This is the fixed lower part of the autoclave's safety valve: it brings steam through the lid to the valve's disc. One per unit, 4,000 a year.

Heights are from the lid's outer face. The lid is 2.5 mm thick, with a 13.5 mm hole. A G1/4 nut, 5 mm high, clamps from inside. A silicone ring, 15 x 19 mm and 2 mm thick, seals outside and must be squeezed to 1.6 mm, no more. The valve's sleeve, with an M14 x 1 female thread 7 mm long, comes to rest at 12.1 mm. A soft disc, 9 mm across, closes downward at 19.6 mm under a 5.3 N spring, and has to lift at 0.16 MPa. A 0.6 mm sealing wire must be tied to this part. It is tightened with a spanner, in full view, in steam at 126 °C.

The spring and the lifting pressure set the seat: 5.3 N / 0.16 MPa = 33 mm², a circle of 6.5 mm. I make the nozzle 6 mm inside and 7 mm outside, so that the disc seals on a narrow ring of that mean diameter.

The part is turned from brass hexagon, which cuts cleanly and gives the 19 mm spanner faces for nothing. Chrome covers what shows; threads and seat stay bare.

Below the hexagon a 15 mm shoulder, 1.6 mm high, lands on the lid. It centres the silicone ring and ends its squeeze at 1.6 mm however hard the nut is pulled. The G1/4 shank reaches 12 mm below the hexagon, enough for shoulder, lid and nut (9.1 mm).

Above the hexagon come a 12 mm neck and an 18 mm collar, whose top stops the sleeve at 12.1 mm. The M14 x 1 spigot has a relief at its root, so the sleeve seats fully. A 1 mm hole through one corner of the hexagon takes the wire.

CAD program (OpenSCAD, mm):

```openscad
// Safety seat. z = 0 is the underside of the hexagon, 1.6 mm above the lid's outer face.

$fn = 96;

G14 = 13.16;
SEAL_T = 2;
SQUEEZE = 0.4;  // flat silicone ring; the metal shoulder sets its squeeze
SEAL_GAP = SEAL_T - SQUEEZE;
EDGE = 0.5;
VALVE_AF = 19;
HEX_H = 5;
VALVE_SHANK = 12;
VALVE_SHOULDER = 15;
SPIGOT = 14;
SPIGOT_L = 5.5;
NOZZLE_H = 2;
RELIEF = 1.5;
SAFETY_BORE = 6;
COLLAR_Z = 10.5;
SLEEVE_D = 18;
NECK = [12, HEX_H, COLLAR_Z - 2];  // diameter, bottom, top
WIRE_HOLE = 1;
SEAT_EYE = [-9.2, 0, HEX_H / 2];

SHANK_CHAMFER = 1;

spigot_top = COLLAR_Z + SPIGOT_L;
nozzle_top = spigot_top + NOZZLE_H;

// G1/4 shank, spigot and the nozzle that the disc shuts.
module turned_body() {
    rotate_extrude()
        polygon([
            [0, -VALVE_SHANK],
            // shank
            [G14 / 2 - SHANK_CHAMFER, -VALVE_SHANK],
            [G14 / 2, -VALVE_SHANK + SHANK_CHAMFER],
            [G14 / 2, -SEAL_GAP],
            // shoulder, carried up through the hexagon
            [VALVE_SHOULDER / 2, -SEAL_GAP],
            [VALVE_SHOULDER / 2, NECK[1]],
            // neck
            [NECK[0] / 2, NECK[1]],
            [NECK[0] / 2, NECK[2]],
            // collar
            [SLEEVE_D / 2, NECK[2]],
            [SLEEVE_D / 2, COLLAR_Z],
            // relief
            [(SPIGOT - RELIEF) / 2, COLLAR_Z],
            [(SPIGOT - RELIEF) / 2, COLLAR_Z + RELIEF],
            // spigot
            [SPIGOT / 2, COLLAR_Z + RELIEF],
            [SPIGOT / 2, spigot_top - EDGE],
            [SPIGOT / 2 - EDGE, spigot_top],
            // nozzle
            [(SAFETY_BORE + 1) / 2, spigot_top],
            [(SAFETY_BORE + 1) / 2, nozzle_top],
            [0, nozzle_top]
        ]);
}

module hexagon() {
    cylinder(d = VALVE_AF / cos(30), h = HEX_H, $fn = 6);
}

module bore() {
    translate([0, 0, -VALVE_SHANK - 1])
        cylinder(d = SAFETY_BORE, h = VALVE_SHANK + nozzle_top + 2);
}

module wire_hole() {
    translate(SEAT_EYE)
        rotate([90, 0, 0])
            cylinder(d = WIRE_HOLE, h = 40, center = true);
}

difference() {
    union() {
        hexagon();
        turned_body();
    }
    bore();
    wire_hole();
}
```
